The free end of a robot vacuum's brush roller runs in a bronze bush, and this part holds the bush in the roller's housing. Users pull it off to cut away hair. Datum: the bush's inner end, on the roller's axis, measured outward.

The bush is 9 mm outside, 5 mm inside and 8 mm long. The housing's end wall lies from 5.5 to 7.5 mm, with a round-topped slot 13.2 mm wide, open below. A clip-on guard closes the slot from below, 6.6 mm from the axis, and has an end stop at 9.6 mm.

The roller turns at 1,310 r/min. A jam loads this end with up to 8 N. Hair and grit are all around, and must not creep in from the outer end. 60,000 a year.

It is a cup, closed at its outer end by a 1.4 mm floor, so hair can reach the bush only from the roller's side. I injection mould it in acetal, which doesn't swell in damp and slides out of its slot easily when the guard is off.

The bore is 8.92 mm for the 9 mm bush, a press fit with a small chamfer to start it, and 8 mm deep, so the bush ends flush. Outside, the cup is 13 mm across and 9.4 long. That leaves a 2 mm wall, about 0.15 mm of play in the slot and 0.2 to the end stop.

The cup needs no key against turning. The shaft rubs at a radius of 2.5 mm in an oiled bush, while the cup is held by friction at 6.5 mm, so the roller turns in the bush and the cup stays still.

CAD program (FreeCAD, mm):

```python
"""Roller cap."""

import math
import FreeCAD as App
import Part
from FreeCAD import Vector

DEEP_DRAFT = 0.5  # on tall walls
LEAD_IN = 0.3
BUSH_D = 9
BUSH_L = 8
BUSH_SEAT = BUSH_D - 0.08
CAP_W = 13
CAP_H = BUSH_L + 1.4

top_r = CAP_W / 2 - CAP_H * math.tan(math.radians(DEEP_DRAFT))
cap = Part.makeCone(CAP_W / 2, top_r, CAP_H)

# Hole with a lead-in chamfer at the mouth.
bore = Part.makeCylinder(BUSH_SEAT / 2, BUSH_L)
lead_in = Part.makeCone(BUSH_SEAT / 2 + LEAD_IN, BUSH_SEAT / 2, LEAD_IN)

result = cap.cut(bore).cut(lead_in).removeSplitter()
Part.show(result)
```
